The table of a laser cutter hangs on four vertical lift screws. Each corner needs a bracket between table frame and nut. The datum is the screw's axis at the frame's underside; x points outward to the cabinet wall.

- The frame's tube is welded on top, from x = -70 to -30.
- The nut's 48 mm flange lies beneath, with M5 screws at y = ±19.
- The table is lowered over a 26 mm bearing at the screw's top.
- A 12 mm stop rod is welded on top at x = 30.
- A 20 mm post meets the underside at x = -55 at the bottom of travel. If the drive runs on, this corner sees 450 N.
- An inductive sensor must see steel at x = 38, y = 28.
- Cabinet wall: x = 47.
- 800 a year.

Running onto the lower post is the hard case: 450 N at 55 mm from the screw makes 24.8 N m. Even if all of it reached the screw's axis, where only 35 mm of plate remains, 6 mm S235 would see about 118 MPa, half its yield.

The ear is a flat plate, 114 x 80 mm, laser cut. It starts under the tube's inner edge, so the full 40 mm width can be welded, and ends 3 mm from the cabinet wall. That carries it under the stop rod and in front of the sensor.

A 28 mm hole lets the bearing pass with 1 mm all round. The nut's screws would leave webs of only 1.5 mm beside that hole, so hole and screw holes are joined by one 7 mm wide slot. Its width also lets the nut shift about 1 mm to find its screw. Corners are rounded by 4 mm.

The model, in CadQuery:

```python
"""Bed ear."""

import cadquery as cq

PARTITION = 552
FRAME_TUBE = (40, 20)
BEARING_D = 26
BED = (950, 650)
EAR_T = 6
LIFT_X = 505
NUT_SCREWS = 38
ALIGN = {5: 7, 6: 8}  # holes in what is aligned on a weldment

x0 = BED[0] / 2 - FRAME_TUBE[0] - LIFT_X
x1 = PARTITION - LIFT_X - 3

ear = (
    cq.Workplane("XY")
    .center((x0 + x1) / 2, 0)
    .rect(x1 - x0, 80)
    .extrude(-EAR_T)
    .edges("|Z")
    .fillet(4)
    .faces(">Z")
    .workplane(origin=(0, 0, 0))
    .hole(BEARING_D + 2)  # passes over the screw's top bearing
    .faces(">Z")
    .workplane(origin=(0, 0, 0))
    .slot2D(NUT_SCREWS + ALIGN[5], ALIGN[5], 90)
    .cutThruAll()
)

result = ear
```
